Two of these blades make one rotor that turns counter-clockwise seen from above; each craft has two such rotors, so we need 1,200,000 a year. Datum: the blade's hinge pin, at the top of the hub's lower plate; x toward the tip, z up, in mm.

The pin is 2.4 in diameter and stands 6.2 from the rotor's axis. The hub's upper plate is 2.3 above the lower one. A block between them has its face at x −3.4 and is 7.2 wide; it should stop the blade at 90° either way.

A rotor lifts 0.25 N at about 5,700 rpm, on 3 mN m, and reaches 7,300 rpm. The arm's top lies at z −5.5, with a cap to z −2.7 within 9 of the rotor's axis. When stowed, another arm passes at z 5. Keep the tip within 60 of the pin. Beginners will fly it into walls and people.

Hitting things is normal use, so the blade is polypropylene, which bends and recovers. It is injection moulded with its hinge eye in one piece.

The tip lies 53 mm from the pin, giving a 118 mm rotor. The chord is about 15 mm near the root and 7 mm at the tip, and the pitch falls from about 20° to 15°, because the tip moves faster. The nose is round, and the section thins to about 0.4 mm at the trailing edge.

The eye is 2.1 mm thick in the 2.3 mm gap, with a 2.6 mm hole, so the blade swings freely. Its neck is 3.4 mm each side of centre and lands on the hub's block at 90°. A flat on the back of the eye leaves 0.7 mm to the block, room for the gate's mark.

At 7,300 rpm a blade of about 0.5 g, centred some 28 mm from the rotor's axis, pulls about 8 N. That is 8/(2.4 × 2.1) = 1.6 MPa on the pin.

The model, in CadQuery:

```python
"""Blade A. x and y count from the hinge pin, but z from the arm's top face: the brief's z 0 is 5.5 here."""

import math
import cadquery as cq

PLAY = 0.2
HUB_WIDTH = 7.2
BLADE_PIN_D = 2.4
HUB_PLATE_Z = (4.4, 5.5)
HUB_CAP_Z = (7.8, 9.8)
EYE_RADIUS, NECK_HALF, TONGUE_END = 3.2, 3.4, 6.6
EYE_FLAT = 2.7  # a flat on the eye's back keeps the gate's vestige off the hub's block
BLADE_LENGTH, BLADE_TIP_RADIUS = 53, 2.2
AEROFOIL = [(0.02, 0.42), (0.1, 0.82), (0.3, 1), (0.55, 1), (0.85, 0.85), (1, 0.4)]  # share of the chord from the nose, share of the thickness
BLADE_ROWS = [(2, 2.6, 6.7, -2.6, 6.6, 0.1, 1.2), (4, 2.9, 6.8, -2.9, 6.4, 0.1, 1.3), (11.5, 6.1, 7.4, -8, 2.1, 0.9, 1.1), (54, 3.5, 6.8, -3.3, 5, 0.3, 0.9)]


def blade_sections():
    """The rows at even steps, with the corners between them eased."""
    def straight(x):
        a, b = next(((a, b) for a, b in zip(BLADE_ROWS, BLADE_ROWS[1:]) if x <= b[0]), BLADE_ROWS[-2:])
        return [u + (v - u) * (x - a[0]) / (b[0] - a[0]) for u, v in zip(a, b)]
    first, last, count = BLADE_ROWS[0][0], BLADE_ROWS[-1][0], 21
    places = [first + (last - first) * k / (count - 1) for k in range(count)]
    return [[sum(v) / 3 for v in zip(straight(x - 1.2), straight(x), straight(x + 1.2))] for x in places]


def on_camber(row, share, lift=0.0):
    """The point of a section at that share of its chord, lifted by a share of its thickness."""
    x, y0, z0, y1, z1, camber, thick = row
    return cq.Vector(x, y0 + (y1 - y0) * share, z0 + (z1 - z0) * share + 4 * camber * share * (1 - share) + lift * thick)


def make_blade_a():
    """A twisted, cambered blade for a counter-clockwise rotor, about its pin: round at the nose, thinning to a land of 0.4 to 0.5 at the trailing edge."""
    roots = [math.sqrt(share) for share, _ in AEROFOIL]
    parameters = [*(-r for r in reversed(roots)), 0.0, *roots]
    sections = []
    for row in blade_sections():
        top, under = ([on_camber(row, share, side * thick / 2) for share, thick in AEROFOIL] for side in (1, -1))
        skin = cq.Edge.makeSpline([*top[::-1], on_camber(row, 0), *under], parameters=parameters)
        sections.append(cq.Wire.assembleEdges([skin, cq.Edge.makeLine(under[-1], top[-1])]))
    low, high = HUB_PLATE_Z[1] + 0.1, HUB_CAP_Z[0] - 0.1
    _, lead, _, trail, *_ = BLADE_ROWS[-1]

    # square tip with round corners
    outline = (
        cq.Workplane("XY")
        .polyline([(0, -12), (BLADE_LENGTH - 12, trail - 5), (BLADE_LENGTH, trail + 0.2), (BLADE_LENGTH, lead - 0.2), (BLADE_LENGTH - 12, lead + 4), (0, 12)])
        .close()
        .extrude(high + 2)
        .edges("|Z")
        .edges(">X")
        .fillet(BLADE_TIP_RADIUS)
    )
    blade = cq.Workplane(obj=cq.Solid.makeLoft(sections)).intersect(outline)

    # eye, and the neck that meets the hub's block
    corner = HUB_WIDTH / 2
    eye = (
        cq.Workplane("XY", origin=(0, 0, low))
        .moveTo(0, EYE_RADIUS)
        .threePointArc((-EYE_RADIUS, 0), (0, -EYE_RADIUS))
        .lineTo(corner, -NECK_HALF)
        .threePointArc((TONGUE_END, 0), (corner, NECK_HALF))
        .close()
        .extrude(high - low)
    )
    behind = (
        cq.Workplane("XY", origin=(-EYE_FLAT - EYE_RADIUS, 0, low))
        .box(EYE_RADIUS, 2 * EYE_RADIUS, high - low, centered=(False, True, False))
    )
    pin = cq.Workplane("XY").circle((BLADE_PIN_D + PLAY) / 2).extrude(high)
    return blade.union(eye.cut(behind)).cut(pin)


result = make_blade_a()
```
